- A post that keeps the bottom and top plates of a camera quadcopter exactly 25 mm apart, at the nose and tail.
- From below, an M3 screw reaches 5 mm into it; from above, another reaches 5.5 mm. Both carry a nylon locking patch, so the post must be kept from turning while they are driven.
- A slit plastic sleeve with a 4.9 mm bore springs over its whole length and must grip it.
- Load: up to 10 N of compression from the battery at full lift, the screws' own clamping, and crash knocks.
- Every gram counts.
- Needed: 4,000 a year.

Light and easily turned, 6061-T6 suits a post that carries little besides its own screws. The 10 N from the battery is negligible beside the clamping force.

The outside is 5 mm, which opens the 4.9 mm sleeve by 0.1 mm and makes it grip. That leaves a wall of 1 mm round an M3 thread.

The 2.5 mm thread-core hole runs right through, which saves some mass and leaves no blind bottoms. Each end is threaded 8 mm deep, so neither screw can run out of thread before its head is tight. A 3.4 mm mouth starts the screw, and small chamfers on the outside ease the sleeve on. Both ends are alike, so the post cannot be fitted upside down. Two dimensions are to be watched: the 25 mm length, since it sets the gap between the plates, and the 5 mm outside, since a post turned 0.1 mm too thin is no longer gripped by the sleeve.

A smooth, round post would offer no hold against the drag of the screws' locking patches. So it has a fine knurled band 8 mm long round its middle, with 30 straight grooves 0.2 mm deep. The band lies between the threads, where the grooves still leave a wall of 1.05 mm. It is turned slightly under size before the knurl is rolled, so that the crests rise to 5 mm across and no further, and the sleeve still goes on. The post is held by this band while the lower screw is tightened, before the sleeve covers it. The upper screw then drags the post in the direction that tightens it on the lower one.

The part in CadQuery (millimetres):

```python
"""Long standoff."""

import cadquery as cq

STANDOFF_D, LONG_STANDOFF, STANDOFF_THREAD = 5, 25, 8
STANDOFF_MOUTH = 3.4
KNURL_L, KNURL_GROOVES, KNURL_DEPTH = 8, 30, 0.2  # a band to hold the post by; its crests stay at STANDOFF_D
M3_CORE = 2.5
length = LONG_STANDOFF

post = (
    cq.Workplane("XY")
    .circle(STANDOFF_D / 2)
    .extrude(length)
    .edges("%CIRCLE")
    .chamfer(0.2)
    .faces(">Z")
    .workplane()
    .hole(M3_CORE)
    .faces(">Z")
    .workplane()
    .hole(3, STANDOFF_THREAD)
    .faces("<Z")
    .workplane()
    .hole(3, STANDOFF_THREAD)
    .faces("<Z or >Z")
    .edges(cq.selectors.RadiusNthSelector(0))
    .chamfer((STANDOFF_MOUTH - 3) / 2)
)

grooves = (
    cq.Workplane("XY", origin=(0, 0, (length - KNURL_L) / 2))
    .polarArray(STANDOFF_D / 2, 0, 360, KNURL_GROOVES)
    .polygon(4, 2 * KNURL_DEPTH)  # a corner points inward and cuts the groove
    .extrude(KNURL_L)
)

result = post.cut(grooves)
```
